- Closes and cools the electronics at the back of a robot joint motor; dry plant, IP20.
- Datum: motor axis, z rising to the rear; mm. Room up to z 60.
- Housing: collar 94 outside, 91.5 inside, top z 39. M2.5 threads open at z 36.5, radius 43.5, ±16° and 180±16°. Floor z 32.4; at x 0 a pad rises to z 36.5 on the +y side only.
- Circuit board: z 44.5 to 46.1, 89.6 across, with flats at y ±42.5; notched 8 wide round each of the four threads.
- Six transistors, 6×5.15, along x -26.5; tops z 47.1, under a soft pad 7×39×1.5 of 3 W/mK.
- Both sides, mouths at y ±42.5: power plug at x -11, 10.2 wide, top z 51.3; bus socket at x 8.5, 9 wide, top z 49.8.
- On +y only: service socket at x 8.5, 7 wide, z 40.2 to 44.5.
- Status light at (7, 13), 3 across; setting switch at (28, 0).
- It must not go on the wrong way round.
- 1,500 a year.

Heat and plug access shape this cover. It is milled from 6061-T6 plate, inside first, and anodised black.

- Two flats 88 across bring the 1.2 wall up to the plug mouths. A full round would stand up to 3 further out.
- The roof is 3 thick, with 22 grooves 2 wide and 2 deep for cooling surface. Over the power plugs the inside rises to z 51.8 and leaves a 0.9 skin, so the middle grooves stop short of it.
- A land at z 48.2 squeezes the pad from 1.5 to 1.1, and a 0.5 rim keeps it in place. Over the transistors' 185 mm² a 3 W/mK pad passes heat at about 2 K/W.
- Four 4.3 feet reach down to the threads and centre the cover in the collar.
- A lug on the -y side hangs to z 33.5. Turned round, it lands on the housing's pad and the cover stays visibly open.

The part in build123d (millimetres):

```python
"""Rear cover."""

from math import atan2, cos, degrees, radians, sin, sqrt
from build123d import *

BODY_L = 37.7
STEP_D, STEP_L, STEP_FLATS = 94, 15, 88
Z_TOP = BODY_L + STEP_L
BREAK = 0.2
EDGE = 0.3
SPIGOT_PLAY = 0.1
CASE_THREAD = 2.5
HEAD_BORE_D = 5
HEAD_BORE_DEPTH = 1.6
CLEARANCE_HOLE = {2: 2.2, 2.5: 2.7, 4: 4.3}
Z_COLLAR, COLLAR_ID = 39, 91.5  # the rear cover stands on this collar
Z_DECK = 36.5  # deck inside the collar, where the threads open and the pad ends; the floor lies deeper
CORNER_R = 1.6
LID_WALL, Z_CEILING, LID_FILLET, LID_LOBE_W = 1.2, 49.7, 3.2, 6.6
LID_SCREW_R = 43.5
LID_SCREW_ANGLE = 16
LID_FOOT_D = COLLAR_ID - 2 * LID_SCREW_R - 2 * SPIGOT_PLAY  # four feet pilot in the collar
LUG_W, Z_LUG = 6, 33.5  # turned end for end, the cover stands on the deck with this lug, clear of the board
GROOVE_COUNT, GROOVE_PITCH, GROOVE_W, GROOVE_DEPTH = 22, 3.5, 2, 2
GROOVE_END_R, GROOVE_SHORT, GROOVE_SHOULDER = 44.2, 25.3, 36.3
LIGHT_AT = (7, 13)
LIGHT_D = 3
LIGHT_HEAD_D = 3.5
LIGHT_HEAD_H = 0.6
LIGHT_LAND = 4
SWITCH_AT, WINDOW_SIZE, WINDOW_LAND, WINDOW_FILLET = (28, 0), (7.2, 6), 4.8, 0.8
BAY_W, BAY_Y, BAY_FILLET, Z_BAY = 34.8, 27.2, 2.1, 51.8  # room for the sockets
POWER_X, SIGNAL_X, PORT_FILLET = -11, 8.5, 1.1
POWER_PORT, SIGNAL_PORT, SERVICE_PORT = (11, 45.7, 51.7), (14, 45.8, 51.7), (8, 39.9, 44.8)  # width, from z, to z
BOARD_T = 1.6
SPACER_L = 8
Z_BOARD = Z_DECK + SPACER_L
Z_PARTS = Z_BOARD + BOARD_T
MOSFET = (6, 5.15, 1)
MOSFET_X = -26.5
PAD_SIZE, PAD_T, PAD_SQUEEZE, PAD_RIM_W, PAD_RIM_H, PAD_PLAY = (7, 39), 1.5, 0.4, 1.2, 0.5, 0.2
Z_HEAT_LAND = Z_PARTS + MOSFET[2] + PAD_T - PAD_SQUEEZE


def polar(r, angle):
    return r * cos(radians(angle)), r * sin(radians(angle))


def four_ways(angle):
    return [angle, 180 - angle, 180 + angle, -angle]


LID_SCREWS = [polar(LID_SCREW_R, a) for a in four_ways(LID_SCREW_ANGLE)]
PORTS = {1: [(POWER_X, *POWER_PORT), (SIGNAL_X, *SIGNAL_PORT), (SIGNAL_X, *SERVICE_PORT)], -1: [(POWER_X, *POWER_PORT), (SIGNAL_X, *SIGNAL_PORT)]}
UP = (Align.CENTER, Align.CENTER, Align.MIN)


def level(z):
    return Plane.XY.offset(z)


def radial(angle, distance):
    """The plane that faces outward at this angle: its x runs round the case, its y along the axis."""
    return Plane((*polar(distance, angle), 0), x_dir=(*polar(1, angle + 90), 0), z_dir=(*polar(1, angle), 0))


def broken_rim(plane, opening, size=BREAK):
    """The room of the chamfer round an opening that goes down from this plane."""
    with BuildPart() as room:
        with BuildSketch(plane.offset(-size)):
            add(opening)
        extrude(amount=size, taper=-45)
    return room.part


def rolled(sketch, radius):
    """As much of an outline as a cutter of this radius reaches from within."""
    with BuildSketch() as reached:
        make_face(sketch.wire().offset_2d(-radius).offset_2d(radius))
    return reached.sketch


def lobes(places, width):
    """Round-nosed pads that run from these points out into a wall."""
    with BuildSketch() as pads:
        for x, y in places:
            with Locations(Pos(x, y) * Rot(0, 0, degrees(atan2(y, x))) * Pos(width, 0)):
                SlotCenterToCenter(2 * width, width)
    return pads.sketch


def rounded_window(width, z0, z1, corner, middle=0):
    with BuildSketch() as window:
        with Locations((middle, (z0 + z1) / 2)):
            RectangleRounded(width, z1 - z0, corner)
    return window.sketch


def flatted(diameter, flats):
    with BuildSketch() as outline:
        Circle(diameter / 2)
        Rectangle(2 * diameter, flats, mode=Mode.INTERSECT)
    return outline.sketch


def lid_outline():
    return flatted(STEP_D, STEP_FLATS)


def lid_room():
    with BuildSketch() as room:
        add(flatted(STEP_D - 2 * LID_WALL, STEP_FLATS - 2 * LID_WALL))
        add(lobes(LID_SCREWS, LID_LOBE_W), mode=Mode.SUBTRACT)
    return rolled(room.sketch, LID_FILLET)


def heat_land(margin=PAD_RIM_W):
    """Stands over the transistors, and keeps the thermal pad in its rim"""
    with BuildSketch() as land:
        with Locations((MOSFET_X, 0)):
            RectangleRounded(PAD_SIZE[0] + 2 * margin, PAD_SIZE[1] + 2 * margin, CORNER_R + margin)
    return land.sketch


def socket_bay(side):
    with BuildSketch() as bay:
        add(lid_room())
        with Locations((0, side * (BAY_Y + BAY_W / 2))):
            Rectangle(BAY_W, BAY_W, mode=Mode.INTERSECT)
    return rolled(bay.sketch, BAY_FILLET)


def lid_lug():
    with BuildSketch() as lug:
        with Locations((0, (LID_WALL - STEP_FLATS) / 2)):
            Rectangle(LUG_W, LID_WALL)
    return lug.sketch


def grooves():
    """The centre lines (x, from y, to y) of the cooling grooves, which stop short of sockets, light and window."""
    lines = []
    for k in range(GROOVE_COUNT):
        x = (k - (GROOVE_COUNT - 1) / 2) * GROOVE_PITCH
        end = GROOVE_SHORT if abs(x) < BAY_W / 2 else GROOVE_SHOULDER if abs(x) < BAY_W / 2 + GROOVE_PITCH else round(sqrt(GROOVE_END_R**2 - x**2), 1)
        stops = [-end, end]
        for (at_x, at_y), land in ((LIGHT_AT, LIGHT_LAND), (SWITCH_AT, WINDOW_LAND)):
            if abs(x - at_x) < GROOVE_PITCH:
                stops[1:1] = [at_y - land, at_y + land]
        lines += [(x, y0, y1) for y0, y1 in zip(stops[::2], stops[1::2])]
    return lines


def switch_window():
    with BuildSketch() as window:
        with Locations(SWITCH_AT):
            RectangleRounded(*WINDOW_SIZE, WINDOW_FILLET)
    return window.sketch


def port_flat(side):
    return radial(90 * side, STEP_FLATS / 2)


def port_outlines(side):
    return [rounded_window(width, z0, z1, PORT_FILLET, -side * x) for x, width, z0, z1 in PORTS[side]]


with BuildPart() as lid:
    extrude(level(Z_COLLAR) * lid_outline(), amount=Z_TOP - Z_COLLAR, dir=(0, 0, 1))
    chamfer(lid.edges().group_by(Axis.Z)[-1], EDGE)
    extrude(level(Z_COLLAR) * lid_room(), amount=Z_CEILING - Z_COLLAR, dir=(0, 0, 1), mode=Mode.SUBTRACT)
    with Locations(*[(*p, Z_DECK) for p in LID_SCREWS]):
        Cylinder(LID_FOOT_D / 2, Z_COLLAR - Z_DECK, align=UP)
    chamfer(lid.edges().group_by(Axis.Z)[0], EDGE)
    extrude(level(Z_LUG) * lid_lug(), amount=Z_COLLAR - Z_LUG, dir=(0, 0, 1))
    extrude(level(Z_CEILING) * heat_land(), amount=Z_CEILING - Z_HEAT_LAND + PAD_RIM_H, dir=(0, 0, -1))
    extrude(level(Z_HEAT_LAND) * heat_land(PAD_PLAY), amount=PAD_RIM_H, dir=(0, 0, -1), mode=Mode.SUBTRACT)
    for side in (1, -1):
        extrude(level(Z_CEILING) * socket_bay(side), amount=Z_BAY - Z_CEILING, dir=(0, 0, 1), mode=Mode.SUBTRACT)
        for port in port_outlines(side):
            extrude(port_flat(side) * port, amount=2 * LID_WALL, dir=(0, -side, 0), mode=Mode.SUBTRACT)
            add(broken_rim(port_flat(side), port), mode=Mode.SUBTRACT)
    with BuildSketch(level(Z_TOP)):
        for x, y0, y1 in grooves():
            with Locations((x, (y0 + y1) / 2)):
                SlotCenterToCenter(y1 - y0, GROOVE_W, rotation=90)
    extrude(amount=-GROOVE_DEPTH, mode=Mode.SUBTRACT)
    extrude(level(Z_CEILING) * switch_window(), amount=Z_TOP - Z_CEILING, dir=(0, 0, 1), mode=Mode.SUBTRACT)
    with Locations(*[(*p, Z_TOP) for p in LID_SCREWS]):
        CounterBoreHole(CLEARANCE_HOLE[CASE_THREAD] / 2, HEAD_BORE_D / 2, HEAD_BORE_DEPTH)
    chamfer(lid.faces().sort_by(Axis.Z)[-1].inner_wires().edges(), BREAK)
    with Locations((*LIGHT_AT, Z_TOP)):
        CounterBoreHole(LIGHT_D / 2, LIGHT_HEAD_D / 2 + 0.05, LIGHT_HEAD_H)

result = lid.part
```
